Behind the barrel of an electric cylinder, a block must hold the screw's bearings against 4,058 N of rearward thrust and join the barrel to a coupling housing. Zero is the barrel's rear face, with forward positive. The 61 mm square barrel has a 50.5 mm register 12.5 mm deep, four M6 threads on a 47 mm square and a 3 mm dowel hole at x 24, y 17; the bearing pair is 32 mm outside and lies from +6 to -14 mm. A retainer, its rear face at +5 mm, is held by four M4 screws on a 41 mm circle at 45 degrees and has a 3 mm air hole at x -20.5. The housing behind has a 44 mm bore, four M4 screws on 30 x 51 mm and a dowel hole at y 26, and a 22 mm lock nut turns close behind the bearings. The barrel must breathe through an M4 breather with a 5.5 mm collar. We build 500 a year.

The bearings reach 14 mm behind the barrel, so the block is just 14 mm thick and the shoulder behind them is formed by the rear pilot, 43.95 mm across and 4 mm long. Thrust shears that lip at 4,058 / (π x 32 x 4) = 10 MPa. Its 27 mm bore clears the lock nut.

A 50.45 x 4.5 mm spigot at the front centres the barrel. It ends 0.5 mm short of the retainer, so the retainer clamps the bearings and not the block.

The M6 heads sink 6.5 mm into the rear face, which leaves that face flat for the housing. The housing's M4 threads run right through.

A 3 mm vent from the spigot's face meets the breather's side hole at -6 mm. The breather's collar sits below the surface on a flat seat 3 mm deep. The block is milled from 6061-T6 square bar and black anodised.

CAD program (CadQuery, mm):

```python
"""Short block."""

import cadquery as cq

EDGE = 0.4  # broken edges
LEAD_IN = 0.5
FRAME = 61
CORNER_CHAMFER = 3
M4_D, M4_CORE = 4, 3.3  # thread, tap drill
M6_CLEAR, M6_HEAD = 6.6, 11  # clearance hole, counterbore
DRILL_PAST = 3  # a tap drill goes so far beyond the thread
DOWEL_DEPTH = 5
DOWEL_SEAT_D = 2.97
DOWEL_DRILL_D, DOWEL_DRILL_DEPTH = 2.8, 6
TIE_SQUARE = 47
TIE_GRIP = 7.5
BARREL_DOWEL_AT = (24, 17)
SPIGOT_D = 50.45
BEARING_D = 32
BEARING_WIDTH = 10
BEARING_TOP = 6
BEARING_Z = BEARING_TOP - 2 * BEARING_WIDTH
BLOCK = 14
BLOCK_SPIGOT, BLOCK_BORE = 4.5, 27
PILOT_D = 43.95
PILOT_LENGTH = 4
REAR_DOWEL_AT = (0, 26)
RETAINER_CIRCLE = 41
RETAINER_THREAD = 10
VENT_D, VENT_AT = 3, (-RETAINER_CIRCLE / 2, 0)
PORT_Z, PORT_D = -6, 6
PORT_SEAT, PORT_THREAD = 3, 5.2  # the breather's collar tightens on the flat seat; the thread ends short of the vent
SCREW_ANGLES = (45, 135, 225, 315)  # of the retainer's screws
HOUSING_SCREWS = (30, 51)


def above(z):
    """On a face that looks up."""
    return cq.Workplane("XY", origin=(0, 0, z))


def below(z):
    """On a face that looks down."""
    return cq.Workplane(cq.Plane(origin=(0, 0, z), xDir=(-1, 0, 0), normal=(0, 0, -1)))


def tapped(points, depth):
    return points.cboreHole(M4_CORE, M4_D, depth, depth + DRILL_PAST)


def dowel_hole(points):
    return points.cboreHole(DOWEL_DRILL_D, DOWEL_SEAT_D, DOWEL_DEPTH, DOWEL_DRILL_DEPTH)


rear = -BLOCK
spigot = above(0).circle(SPIGOT_D / 2).extrude(BLOCK_SPIGOT).faces(">Z").edges().chamfer(LEAD_IN)
pilot = (
    above(rear - PILOT_LENGTH)
    .circle(PILOT_D / 2)
    .extrude(PILOT_LENGTH)
    .faces("<Z")
    .edges()
    .chamfer(LEAD_IN)
)

part = (
    above(rear)
    .rect(FRAME, FRAME)
    .extrude(BLOCK)
    .edges("|Z")
    .chamfer(CORNER_CHAMFER)
    .faces("<Z or >Z")
    .edges()
    .chamfer(EDGE)
    .union(spigot)
    .union(pilot)
)
part = (
    part.copyWorkplane(above(BLOCK_SPIGOT))
    .pushPoints([(0, 0)])
    .cboreHole(BLOCK_BORE, BEARING_D, BLOCK_SPIGOT - BEARING_Z)
    .faces(">Z")
    .edges(cq.selectors.RadiusNthSelector(0))
    .chamfer(LEAD_IN)
)

part = tapped(
    part.copyWorkplane(above(BLOCK_SPIGOT)).polarArray(
        RETAINER_CIRCLE / 2, SCREW_ANGLES[0], 360, len(SCREW_ANGLES)
    ),
    RETAINER_THREAD,
)
part = (
    part.copyWorkplane(below(rear))
    .rarray(TIE_SQUARE, TIE_SQUARE, 2, 2)
    .cboreHole(M6_CLEAR, M6_HEAD, BLOCK - TIE_GRIP)
)
part = part.copyWorkplane(below(rear)).rarray(*HOUSING_SCREWS, 2, 2).hole(M4_D)

part = dowel_hole(part.copyWorkplane(above(0)).pushPoints([BARREL_DOWEL_AT]))
part = dowel_hole(part.copyWorkplane(below(rear)).pushPoints([REAR_DOWEL_AT]))

# the barrel breathes through the side port
part = (
    part.copyWorkplane(above(BLOCK_SPIGOT))
    .pushPoints([VENT_AT])
    .hole(VENT_D, BLOCK_SPIGOT - PORT_Z)
)
side = cq.Workplane("ZY", origin=(-FRAME / 2, 0, PORT_Z))
part = part.copyWorkplane(side).pushPoints([(0, 0)]).hole(PORT_D, PORT_SEAT)
part = tapped(part.copyWorkplane(side).pushPoints([(0, 0)]), PORT_SEAT + PORT_THREAD)

result = part
```
